- Holds a resolver's stator behind the brake of a servo motor. The air gap is only 0.3 mm, so it must run true to the rear bearing's shield.
- Datum: four pads on that shield, at 0°, 90°, 180° and 270°. Inside them is a seat 85 mm across and 3 mm deep.
- Three pads have M3 threads and the one at 0° a 3 mm dowel standing 5 mm up, all 45.3 mm from the axis.
- The brake, 80 mm across, ends 2.5 mm behind the datum.
- Resolver: flange 52.4 mm across and 5.5 thick, its front face 5.5 mm behind the datum. It is turned to align it, then held by three M3 clamps. Its rotor is 28 mm across.
- Two plugs stand 43.5 mm from the axis at ±22.5°, up to 3.5 mm behind the datum, and must stay reachable.
- A brake change must not lose the stator's alignment. 3,000 a year.

The pads lie outside the brake and the resolver lies behind it, so the carrier is a disc with four arms that reach over the brake. Every fit is round about one axis. I turn it from 6061-T6 bar and then mill away the gaps between the arms, which also leave room for the two plugs.

The arm tips carry an 84.97 mm pilot, so the carrier centres in the shield and not on the brake. A recess clears the brake by 0.5 mm all round and behind. That leaves a 2.5 mm floor under the resolver, enough for a part that carries only the resolver.

The resolver's seat is 52.43 mm across and 5 mm deep. Its flange stands 0.5 mm above the rim, so the clamps press on the flange. Their three M3 threads are in the rim.

Three arms have screw holes and the fourth a 3.1 mm hole for the dowel. The carrier comes off with the resolver's stator still clamped, and returns to the same angle. The rotor must find its angle again too: the brake's disc has a 26 mm hexagonal hole, so the 28 mm rotor must come off first, and on a plain 12 mm seat only a nut would hold its angle. I therefore ask the shaft's designer for a 4 x 4 x 8 mm key in the middle of that seat, sunk 2.5 mm into the shaft, and for a rotor bought with a keyway to match, 4 mm wide and 1.8 mm deep. A normal key fit leaves at most 0.08 mm of play at a radius of 6 mm. That is 0.8°, or 3° electrical with the motor's four pole pairs, and costs under 0.2% of the torque. The carrier needs no change for the key. Without the key, the stator must be aligned again after every brake change, before the motor runs.

The part in build123d (millimetres):

```python
"""Resolver carrier. Four arms reach over the brake and centre it in the rear shield. It comes off with the resolver's stator still clamped, and a dowel finds its place again.

z runs rearward, and the faces of the shield's pads, the datum, are at z = 159.5. The dowel's arm, at 0 degrees, lies along +x.
"""

from math import cos, radians, sin
from build123d import *

LEAD_IN = 0.5
CLEARANCE = {3: 3.4, 4: 4.5}
DOWEL_HOLE = 3.1
COVER_PILOT_AT = 159.5
SLIP = 0.03
BRAKE_D = 80
BRAKE_AT = 134
BRAKE_L = 28
BRAKE_END = BRAKE_AT + BRAKE_L
CARRIER_D, CLAMP_SCREW_R, CARRIER_BORE, CARRIER_END = 69, 30.3, 32, 170
CARRIER_PILOT_D, CARRIER_PILOT_L, CARRIER_SCREW_R, BRAKE_ROOM = 85, 2.5, 45.3, 0.5
CARRIER_REACH, CARRIER_ARM_W, CARRIER_WAIST, CARRIER_ARM_R = 48, 14, 35.5, 8.5
RESOLVER_D = 52.4
RESOLVER_AT = 165


def outline(points, plane=Plane.XY):
    """A closed outline; a third number rounds that corner."""
    with BuildSketch(plane) as shape:
        with BuildLine():
            Polyline([p[:2] for p in points], close=True)
        make_face()
        for p in points:
            if len(p) > 2:
                fillet(shape.vertices().sort_by_distance((p[0], p[1], 0))[0], p[2])
    return shape.sketch


def half_section(points):
    """The half section of a round piece, as (radius, z)."""
    return outline(points, Plane.XZ)


def level(z):
    return Plane.XY.offset(z)


def polar(r, angle):
    return r * cos(radians(angle)), r * sin(radians(angle))


CARRIER_DOWEL, *CARRIER_SCREWS = [polar(CARRIER_SCREW_R, 90 * k) for k in range(4)]
CARRIER_AT, CARRIER_PILOT_R = COVER_PILOT_AT - CARRIER_PILOT_L, (CARRIER_PILOT_D - SLIP) / 2
CARRIER_FRONT = [(CARRIER_PILOT_R - LEAD_IN, CARRIER_AT), (CARRIER_PILOT_R, CARRIER_AT + LEAD_IN), (CARRIER_PILOT_R, COVER_PILOT_AT), (CARRIER_REACH, COVER_PILOT_AT)]
CARRIER_BACK = [(CARRIER_D / 2 - LEAD_IN, CARRIER_END), (CARRIER_D / 2, CARRIER_END - LEAD_IN), (CARRIER_D / 2, RESOLVER_AT), (CARRIER_REACH, RESOLVER_AT)]
CARRIER_SEAT = [((RESOLVER_D + SLIP) / 2 + 0.3, CARRIER_END), ((RESOLVER_D + SLIP) / 2, CARRIER_END - 0.3), ((RESOLVER_D + SLIP) / 2, RESOLVER_AT), (CARRIER_BORE / 2, RESOLVER_AT)]
CARRIER_RECESS = [(BRAKE_D / 2 + BRAKE_ROOM, CARRIER_AT), (BRAKE_D / 2 + BRAKE_ROOM, BRAKE_END + BRAKE_ROOM), (CARRIER_BORE / 2, BRAKE_END + BRAKE_ROOM)]

with BuildPart() as carrier:
    revolve(half_section([*CARRIER_FRONT, *CARRIER_BACK[::-1], *CARRIER_SEAT, *CARRIER_RECESS[::-1]]), Axis.Z)
    with BuildSketch(level(CARRIER_AT)) as plan:
        Circle(CARRIER_WAIST)
        with PolarLocations(0, 2, 0, 180):
            Rectangle(2 * CARRIER_REACH + 2, CARRIER_ARM_W)
        fillet(plan.vertices().sort_by_distance((0, 0, 0))[:8], CARRIER_ARM_R)
    extrude(amount=CARRIER_END - CARRIER_AT, mode=Mode.INTERSECT)
    with Locations(level(CARRIER_END)):
        with Locations(CARRIER_SCREWS):
            Hole(CLEARANCE[3] / 2)
        with Locations(CARRIER_DOWEL):
            Hole(DOWEL_HOLE / 2)
        with PolarLocations(CLAMP_SCREW_R, 3, 90):
            Hole(3 / 2)

result = carrier.part
```
